The lower jaw of an animatronic dinosaur is open on top. This part closes it: it is the floor of the mouth and holds the lower teeth. One for each figure, 40 a year.

From the jaw's pivot, toward the chin:
- the jaw's rim is 150 mm to each side at 50 mm, 148 at 75, 128 at 160, 92 at 255, 66 at 380 and 53 at 470. It ends in a round chin at 537 mm. Its height over the pivot is +37 mm at 50 mm and +25 mm at 75 mm, and falls from +28 mm at 160 mm to −14 mm at the chin;
- the throat, 196 mm wide, must stay open as far as 126 mm;
- 13 teeth stand on each side, in a row from 262 mm, where it is 65 mm off the middle, to 510 mm, where it is 16 mm off. Each has a peg 7 mm thick and 9 mm long, under a foot 11 or 13 mm wide.

It must be soft and stand rain, and it is glued to the jaw.

Soft, light and glued to a jaw: I mould it in polyurethane foam, with all 26 tooth sockets formed in the mould, so nobody has to mark out and drill two curved rows on each figure.

The foam is open-cell and would soak up rain if left bare. So once the gum and its teeth are glued in, stretch fabric is glued over it and across its seams, brushed with silicone and painted.

The sockets set the thickness. A tooth's foot sinks 3 mm below the gum's crown, which hides its edge and steadies it. The peg goes 9 mm deeper, and 1 mm of foam is left under its middle. That makes 13 mm. At the rear teeth the top already rounds off, and the foot sinks 2.4 mm. The rim slopes there too, which leaves 0.5 mm under the peg's rear edge. Foam may not fill so thin a floor, but the jaw's rim lies right under each peg and closes any hole.

The outside follows the jaw's rim in width and height, with a nearly flat top and rounded edges, so it also forms the lower lip. Toward the chin it closes in a curve over the last 52 mm.

The throat's opening cuts the rear into two arms, outside the 196 mm width. They begin 50 mm ahead of the pivot, 5 mm thick, and reach the full 13 mm at 105 mm. So the gum thins toward the corner of the mouth, and ends there in a step of 5 mm instead of 13.

CAD program (CadQuery, mm):

```python
"""Gums. The lower lip, the gums and the floor of the mouth."""

import math
import cadquery as cq

SKULL_ROOM = [(-250, 48, 48, 130, 34), (-150, 90, 90, 222, 70), (-60, 99, 99, 238, 74), (70, 96, 96, 214, 70), (150, 91, 88, 192, 64),
              (205, 87, 68, 175, 50), (330, 70, 56, 144, 44), (430, 54, 45, 118, 36), (492, 42, 35, 98, 26), (524, 22, 18, 72, 14)]
JAW_ROWS = [
    (-92, 116, -28, 12, 2.6), (-55, 136, -70, 40, 2.6), (-5, 149, -108, 56, 2.6), (35, 151, -122, 46, 2.5), (75, 148, -130, 25, 2.4),
    (160, 128, -108, 28, 2.3), (255, 92, -80, 14, 2.4), (380, 66, -72, -3, 2.6), (470, 53, -71, -10, 2.6), (537, 44, -60, -14, 2.4),
]
CHIN_ROUND = 52
GUM_H, GUM_FROM = 13, 50
WEB_HALF = 98
GULLET = 126
TEETH = {"small": (24, 11), "middle": (32, 13), "large": (40, 15)}  # length, width
TOOTH_ROOT = (7, 9)  # diameter, length
LOWER_TEETH = [(262, "small"), (287, "small"), (312, "small"), (337, "middle"), (361, "middle"), (385, "middle"), (408, "middle"),
               (430, "middle"),
               (451, "middle"), (471, "middle"), (488, "middle"), (504, "small"), (519, "small")]
TOOTH_PLAY = 8
PALATE_WALL = 7


def between(rows, x):
    """The row at x, on curves that pass through the given rows and never overshoot them."""
    k = min(max(sum(r[0] <= x for r in rows) - 1, 0), len(rows) - 2)

    def rate(i):
        i = min(max(i, 0), len(rows) - 2)
        return [(v - u) / (rows[i + 1][0] - rows[i][0]) for u, v in zip(rows[i], rows[i + 1])]

    def slope(i):
        return [2 * p * q / (p + q) if p * q > 0 else 0 for p, q in zip(rate(i - 1), rate(i))]

    h = rows[k + 1][0] - rows[k][0]
    t = (x - rows[k][0]) / h
    return [(1 + 2 * t) * (1 - t) ** 2 * a + t * (1 - t) ** 2 * h * p + t * t * (3 - 2 * t) * b + t * t * (t - 1) * h * q
            for a, b, p, q in zip(rows[k], rows[k + 1], slope(k), slope(k + 1))]


def stations(first, last, step, end):
    """Places from first to last, each with the share of its section that is left where the end is rounded over that length."""
    count = max(round((last - end - first) / step), 3)
    middle = [(first + (last - end - first) * k / count, 1) for k in range(count + 1)]
    dome = [(last - end * (1 - math.sin(a)), math.cos(a)) for a in map(math.radians, (12, 24, 36, 48, 60, 71, 82))]
    return middle + dome


def arch(x, half, foot, crown, n):
    """One half of a section: from half at the height foot, over the crown, to -half. Gives its point at a share of its length."""
    def at(a):
        c, s = math.cos(a), math.sin(a)
        r = (abs(c) ** n + abs(s) ** n) ** (-1 / n)
        return half * c * r, foot + (crown - foot) * s * r

    fine = [at(k * math.pi / 120) for k in range(121)]
    run = [0]
    for p, q in zip(fine, fine[1:]):
        run.append(run[-1] + math.dist(p, q))

    def point(t):
        i = min(sum(r <= run[-1] * t for r in run) - 1, 119)
        return cq.Vector(x, *at((i + (run[-1] * t - run[i]) / (run[i + 1] - run[i])) * math.pi / 120))
    return point


def spaced(outline, count):
    return [outline(k / count) for k in range(count + 1)]


def solid_of(facets):
    faces = [cq.Face.makeFromWires(cq.Wire.makePolygon(points, close=True)) for points in facets]
    return cq.Solid.makeSolid(cq.Shell.makeShell(faces))


def floor(lines):
    return [[a[0], a[-1], b[-1], b[0]] for a, b in zip(lines, lines[1:])]


def strips(lines):
    return [facet for a, b in zip(lines, lines[1:]) for k in range(len(a) - 1)
            for facet in ([a[k], a[k + 1], b[k + 1]], [a[k], b[k + 1], b[k]])]


def carved_half(arches):
    """A body through arches, cut in flat strokes as a knife leaves them."""
    return solid_of([*strips(arches), *floor(arches), arches[0], arches[-1]])


def tooth_places():
    """Size and place of each lower tooth, in the jaw's frame; a tooth points along Z."""
    inset = 13
    places = []
    for x, size in LOWER_TEETH:
        row = between(JAW_ROWS, x)
        a = math.asin(max(x - JAW_ROWS[-1][0] + CHIN_ROUND, 0) / CHIN_ROUND)
        at, y = min(x, JAW_ROWS[-1][0] - CHIN_ROUND) + (CHIN_ROUND - inset) * math.sin(a), (row[1] - inset) * math.cos(a)
        # the lower row shuts inside the palate's vault
        y = min(y, between(SKULL_ROOM, at)[1] - PALATE_WALL - TOOTH_PLAY)
        z = between(JAW_ROWS, at)[3] + GUM_H - 3
        places += [(size, (at, s * y, z)) for s in (1, -1)]
    return places


def tooth_socket(place, size):
    root = cq.Workplane("XY", origin=place).workplane(offset=-TOOTH_ROOT[1]).circle(TOOTH_ROOT[0] / 2).extrude(TOOTH_ROOT[1] + 1)
    return cq.Workplane("XY", origin=place).circle(TEETH[size][1] / 2).extrude(12).union(root)


outer = []
for x, f in stations(GUM_FROM, JAW_ROWS[-1][0], 14, end=CHIN_ROUND):
    _, half, _, lip, _ = between(JAW_ROWS, x)
    outer.append(spaced(arch(x, half * f, lip, lip + GUM_H * min((x - GUM_FROM + 35) / 90, 1), 5), 30))

gullet = cq.Workplane("XY", origin=(0, 0, -50)).box(GULLET, 2 * WEB_HALF, 150, centered=(False, True, False))
sockets = [tooth_socket(place, size).val() for size, place in tooth_places()]
gums = carved_half(outer).cut(gullet.val()).cut(*sockets)

# the piece, without the crumbs that a cut leaves
result = cq.Workplane(obj=max(gums.Solids(), key=lambda s: len(s.Faces())))
```
